Two gripping fingers of a lathe's bar puller turn in this body. From its rear face, which seats on a hub: a 23.96 mm spigot enters 2.5 mm, a 3 mm dowel at 17 mm radius 4 mm, and four M4 screws on a 36 mm circle 6 mm. The fingers are 10 mm wide with 12 mm eyes, on 5 × 28 slotted spring pins 19 mm off the axis at +11.5; their arms reach inward between +3.7 and +16.1. They press a 19.4 mm collar, which must stop at +18.3. Its 9.8 mm stem, keyed from the front, ends between +19.5 and +26.9; one turn changes the gap by 4.3 mm, read to 0.5 mm. A 3.4 mm coil spring pushes each finger outward at +21.1. Each pin carries about 2.3 kN. Bar ends come back to +27, and a 51 mm ring adjoins behind. Chips and coolant enter freely; 2,000 a year.

The pins must stay square under 2.3 kN, and chips must get out again. I turn the head from 16MnCr5, 51 mm across and 24 mm long, then slot and case-harden it against wear.

Each slot is 10.2 mm wide, 0.1 mm clear of the finger per side, so the pin enters each wall by (28 − 10.2) / 2 = 8.9 mm, of which the last 1 mm is tapered. The slots start 2.5 mm above the rear face, which leaves a closed rim round the spigot. Deeper windows let the arms through to the bore.

The bore is 24 mm: it takes the spigot and leaves 2.3 mm round the collar to blow chips through. Its floor at 18.3 mm is the stop. The 5.7 mm web ahead of it holds the 3.6 mm spring pockets with about 1 mm of steel on either side, and a 10 mm hole that the stem never leaves. Twelve ticks round that hole read 0.36 mm each.

The model, in CadQuery:

```python
"""Head."""

import math
import cadquery as cq

BODY_D = 51
HEAD_L = 24
LEAD = 0.4  # chamfer on spigots, seats and bores
ROOT_R = 0.6  # inside corners of hardened pieces, and the chamfers that clear them
DRILL_POINT = 118  # degrees
BOLT_D = 4
BOLT_PITCH = 0.7
BOLT_CIRCLE, BOLT_COUNT, BOLT_START = 36, 4, 45  # between the slots
BOLT_TAP_L, BOLT_DRILL_L = 8, 10.5
DOWEL_Y = 17
DOWEL_HOLE_D, DOWEL_HOLE_L = 3.2, 4.5  # in the head
HEAD_R = 2.5
PIVOT_X, PIVOT_BEHIND = 19, 12.5
BORE_D, BORE_L = 24, 18.3  # takes the spigot, and leaves room round the collar to blow chips through from slot to slot; its floor is the open stop
SLOT_W, SLOT_FROM = 10.2, 2.5  # the slot ends so far above the head's rear face
SLOT_R, SLOT_FLOOR_X, SLOT_FLOOR_R = 3.2, 14, 0.5
WINDOW_TO, WINDOW_FLOOR_X = 18, 10  # the arm's way from the slot into the bore
STEM_HOLE_D = 10  # the rod's stem and its socket look out of the face here
TICK_COUNT, TICK_FROM, TICK_TO = 12, 6.5, 10  # scale round the stem: each tick changes the gap by 0.36
TICK_W, TICK_DEPTH = 0.5, 0.22
COIL_ABOVE = 9.6  # its axis ahead of the pivot
COIL_HOLE_D, COIL_FLOOR_X = 3.6, 6.3  # its pocket in the slot's floor
SPRING_PIN_D = 5  # nominal diameter: that of the reamed hole


def tan(degrees):
    return math.tan(math.radians(degrees))


def point_length(d):
    return d / 2 / tan(DRILL_POINT / 2)


def drilled(d, depth, mouth=0):
    """A blind hole with its drill point, and a chamfered mouth, upwards from the origin."""
    rim = [(d / 2 + mouth, 0), (d / 2, mouth)] if mouth else [(d / 2, 0)]
    return (
        cq.Workplane("XZ")
        .polyline([(0, 0), *rim, (d / 2, depth), (0, depth + point_length(d))])
        .close()
        .revolve(360, (0, 0, 0), (0, 1, 0))
    )


bore_r, stem_r, pivot_z = BORE_D / 2, STEM_HOLE_D / 2, HEAD_L - PIVOT_BEHIND
head = (
    cq.Workplane("XZ")
    .moveTo(bore_r + ROOT_R, 0)
    .lineTo(BODY_D / 2, 0)
    .lineTo(BODY_D / 2, HEAD_L - HEAD_R)
    .tangentArcPoint((BODY_D / 2 - HEAD_R, HEAD_L), relative=False)
    .lineTo(stem_r + LEAD, HEAD_L)
    .lineTo(stem_r, HEAD_L - LEAD)
    .lineTo(stem_r, BORE_L + LEAD)
    .lineTo(stem_r + LEAD, BORE_L)
    .lineTo(bore_r - ROOT_R, BORE_L)
    .tangentArcPoint((bore_r, BORE_L - ROOT_R), relative=False)
    .lineTo(bore_r, ROOT_R)
    .close()
    .revolve(360, (0, 0, 0), (0, 1, 0))
)

slot = (
    cq.Workplane("YZ", origin=(COIL_FLOOR_X, 0, pivot_z + COIL_ABOVE))
    .circle(COIL_HOLE_D / 2)
    .extrude(BODY_D / 2)
)
for floor_x, top in ((SLOT_FLOOR_X, HEAD_L + SLOT_W), (WINDOW_FLOOR_X, WINDOW_TO)):
    slot = slot.union(
        cq.Workplane("YZ", origin=(floor_x, 0, (SLOT_FROM + top) / 2))
        .rect(SLOT_W, top - SLOT_FROM)
        .extrude(BODY_D / 2)
        .edges("|X")
        .fillet(SLOT_R)
        .faces("<X")
        .edges()
        .fillet(SLOT_FLOOR_R)
    )
head = head.cut(slot).cut(slot.rotate((0, 0, 0), (0, 0, 1), 180))

ticks = (
    cq.Workplane("XY", origin=(0, 0, HEAD_L))
    .polarArray((TICK_FROM + TICK_TO) / 2, 0, 360, TICK_COUNT)
    .slot2D(TICK_TO - TICK_FROM + TICK_W, TICK_W)
    .extrude(-TICK_DEPTH, taper=45)
)
head = head.cut(ticks)

pins = (
    cq.Workplane("XZ")
    .pushPoints([(-PIVOT_X, pivot_z), (PIVOT_X, pivot_z)])
    .circle(SPRING_PIN_D / 2)
    .extrude(BODY_D / 2, both=True)
)
head = head.cut(pins)

bolt_places = cq.Workplane("XY").polarArray(BOLT_CIRCLE / 2, BOLT_START, 360, BOLT_COUNT)
bolt_drill = drilled(BOLT_D - BOLT_PITCH, BOLT_DRILL_L).val()
head = head.cut(bolt_places.eachpoint(lambda loc: bolt_drill.moved(loc)))
head = head.cut(bolt_places.circle(BOLT_D / 2).extrude(BOLT_TAP_L))
head = head.cut(drilled(DOWEL_HOLE_D, DOWEL_HOLE_L, LEAD).translate((0, DOWEL_Y, 0)))

result = head
```
